A robot's air tube and tool lead end at its tool flange, where a fitter must be able to unplug the gripper. One small part holds both connectors there.

- It sits in the flange's round recess, Ø31.5 H7, and must come out downward for service.
- An M4 set screw presses on it from the +y side, level with its mid-height. 8 mm of height is free for the part.
- The air connector has an M12 × 1 thread, 11 mm long, and a 14 mm hexagon.
- The electrical connector has an M8 × 1 thread, 11 mm long, and a 9 mm hexagon.
- Both screw in from below and seat on their hexagons; tube and lead go on upward.
- The load is a hand's pull on the plugs.
- 360 are needed a year.

A plain disc does it, turned from 6061 bar and then drilled and tapped through in a jig. Its diameter is 31.46 mm, so it slides into the recess with 0.04 mm of play, and 0.5 mm chamfers at both edges help it in.

The two hexagons set the spacing: flat to flat, half of 14 and half of 9 make 11.5 mm, so 12 mm between the threads looks enough. The smaller hexagon's corners need 12.2 mm as it turns, and that only where the larger has stopped with a flat toward it. But a hexagon stops wherever its thread brings it up tight, and corner to corner the two need 8.1 + 5.2 = 13.3 mm. Threads 12 mm apart would leave them up to 1.3 mm short, more than the 0.7 mm that filing the smaller one's corners can give.

So I put the M12 at y −6.5 and the M8 at y +7. The threads then stand 13.5 mm apart with 3.5 mm of metal between them, and both hexagons turn freely. The M8 keeps 4.7 mm of metal to the rim, enough for the set screw to press on, and the M12 keeps 3.2 mm.

The disc uses the full 8 mm of height. That gives both threads eight turns and lets 3 mm of each connector stand out above.

CAD program (CadQuery, mm):

```python
"""Tool insert."""

import cadquery as cq

SLIP = 0.04
TOOL_RECESS_R = 15.75
INSERT_T = 8
INSERT_AIR_Y = -6.5  # so far from the socket that the two hexagons pass corner to corner
INSERT_SOCKET_Y = 7

TOOL_INSERT_R = TOOL_RECESS_R - SLIP / 2


def make_tool_insert():
    """The arm's air tube and tool lead end in it, and the gripper's plug in from below"""
    return (
        cq.Workplane("XY")
        .circle(TOOL_INSERT_R)
        .extrude(INSERT_T)
        .edges("%CIRCLE")
        .chamfer(0.5)
        .faces(">Z")
        .workplane(origin=(0, 0, INSERT_T))
        .pushPoints([(0, INSERT_AIR_Y)])
        .hole(12)
        .faces(">Z")
        .workplane(origin=(0, 0, INSERT_T))
        .pushPoints([(0, INSERT_SOCKET_Y)])
        .hole(8)
    )


result = make_tool_insert()
```
